A robot arm stands on a hollow steel pedestal. Fitters reach its foot screws and cable connector through an opening in the pedestal's back, which needs a removable cover.

- Opening: 200 by 100 mm, corners rounded by 15 mm.
- Four M4 threads around it, at the corners of a rectangle of 214 by 114 mm with the same centre.
- The back is a flat, painted plate, 244 mm wide and 181 high. The opening's centre is 100 mm above its lower edge.
- The cover carries nothing. It keeps out hands and dust, indoors.
- It is taken off for service with one hand tool and must go back on easily.

We need 120 a year.

Nothing loads this cover, so a flat sheet is enough: 1.5 mm DC01, laser-cut and powder-coated, with no bends and no tool to pay for.

It is 228 by 128 mm and laps the opening by 14 mm on every side. That covers the screw threads and closes the gap against dust and fingers. On the pedestal's back it ends 8 mm inside each side edge and 17 mm below the top.

The four holes sit 7 mm from the edges and are 5 mm wide for M4 screws, half a millimetre more than the usual clearance. Paint in the holes and small errors in the welded pedestal then don't stop the screws from starting, and a button head still covers the hole. The corners are rounded by 5 mm, so that they don't catch sleeves or cables.

CAD program (CadQuery, mm):

```python
"""Riser hatch."""

import cadquery as cq

CLEAR = {3: 3.4, 4: 4.5, 5: 5.5, 6: 6.6, 8: 9, 10: 11, 12: 13.5}  # clearance holes, ISO 273 medium
SHEET = 1.5
RISER_HATCH_SCREWS = (214, 114)

hatch = (
    cq.Workplane("XY")
    .box(RISER_HATCH_SCREWS[0] + 14, RISER_HATCH_SCREWS[1] + 14, SHEET, centered=(True, True, False))
    .edges("|Z")
    .fillet(5)
    .faces(">Z")
    .workplane(origin=(0, 0, SHEET))
    .rarray(*RISER_HATCH_SCREWS, 2, 2)
    .hole(CLEAR[4] + 0.5)
)

result = hatch
```
